- Driven pivot of a camera's tilting head.
- Datum: middle of the head; distances outward along the tilt axis in mm.
- Cradle: steel cheek, outer face at 29.5, 2 thick, hole 12.1, three M3 threads at radius 10.75, at 70°, 180° and 290° from the hub's set screw. Nothing may reach inside 26.
- Head shell: 15 hole, out to 47.5.
- Bearing: 12 bore, 5 wide, inner end at 52.5, inner ring 14.9 across. It is slid on by hand after the head is in place.
- Before that, the pivot drops through a 14 wide slot in an arm between 54 and 56.
- Hub: 12 bore from 57.5 to 69.8, held by an M4 set screw at 66.5 that must not slip round.
- Loads: 35 N radial and 50 N axial at the bearing, 3 N m torque.
- The head should be light. 20,000 a year.

The bearing seat must run true to the flange that locates it, and a set screw will press on the shaft. Both point to turned steel; I take free-cutting 11SMnPb30.

A 12 mm spigot, 2.5 mm long, centres the pivot in the cheek. The flange is 28 mm across and 2.5 mm thick, with three 3.4 mm holes. The 3 N m puts 3,000 / (3 × 10.75) = 93 N on each screw.

The neck is 14.5 mm, which passes the shell's hole and ends at 52.5 mm as a shoulder for the bearing's inner ring. From there the shaft is 11.98 mm: the bearing slides on by hand, and the shaft drops through the 14 mm slot with 1 mm each side.

From 63.5 mm to the end at 68.5 mm a flat is milled, 5.4 mm from the axis, so the set screw meets a face and not a curve. A 6.5 mm bore takes out about 11 g and leaves 2.1 mm under the flat.

The model, in FreeCAD:

```python
"""Trunnion."""

import math
import FreeCAD as App
import Part
from FreeCAD import Vector

M3_CLEAR = 3.4
SEAT_SLIP = 0.02
EASE = 0.5
TILT_BORE = 12
BEARING_X = 52.5
TRUNNION_FLANGE_D, TRUNNION_FLANGE_T, TRUNNION_NECK_D, TRUNNION_SPIGOT_D, TRUNNION_BOLT_R = 28, 2.5, 14.5, 12, 10.75
SPIGOT_X = 27
FLAT_X = 63.5
FLAT = 5.4
TRUNNION_END = 68.5
TRUNNION_BORE = 6.5
CRADLE_X = 29.5


def polar(r, *angles):
    return [(r * math.cos(math.radians(a)), r * math.sin(math.radians(a))) for a in angles]


BOLT_ANGLES = 70, 180, 290  # uneven, so that the pivot goes on the cradle one way only
TRUNNION_SCREWS = polar(TRUNNION_BOLT_R, *BOLT_ANGLES)


def turned(profile):
    """A solid of revolution from (radius, place along the axis)."""
    points = [Vector(r, 0, z) for r, z in profile]
    face = Part.Face(Part.makePolygon(points + points[:1]))
    return face.revolve(Vector(0, 0, 0), Vector(0, 0, 1), 360)


def cable_way(d, z0, z1):
    return turned([(0, z0), (d / 2 + EASE, z0), (d / 2, z0 + EASE), (d / 2, z1 - EASE), (d / 2 + EASE, z1), (0, z1)])


def trunnion(end, bore):
    """A pivot of the head, whose bearing slides on by hand; z is measured from the middle of the head."""
    seat, back = (TILT_BORE - SEAT_SLIP) / 2, CRADLE_X + TRUNNION_FLANGE_T
    body = turned([(0, SPIGOT_X), (TRUNNION_SPIGOT_D / 2, SPIGOT_X), (TRUNNION_SPIGOT_D / 2, CRADLE_X), (TRUNNION_FLANGE_D / 2, CRADLE_X), (TRUNNION_FLANGE_D / 2, back),
                   (TRUNNION_NECK_D / 2, back), (TRUNNION_NECK_D / 2, BEARING_X), (seat, BEARING_X), (seat, end - 0.4), (seat - 0.4, end), (0, end)])
    body = body.cut(cable_way(bore, SPIGOT_X, end))
    for x, y in TRUNNION_SCREWS:
        body = body.cut(Part.makeCylinder(M3_CLEAR / 2, TRUNNION_FLANGE_T, Vector(x, y, CRADLE_X)))
    return body


pivot = trunnion(TRUNNION_END, TRUNNION_BORE).cut(
    Part.makeBox(5, TILT_BORE, 20, Vector(FLAT, -TILT_BORE / 2, FLAT_X))
)

result = pivot.removeSplitter()
Part.show(result)
```
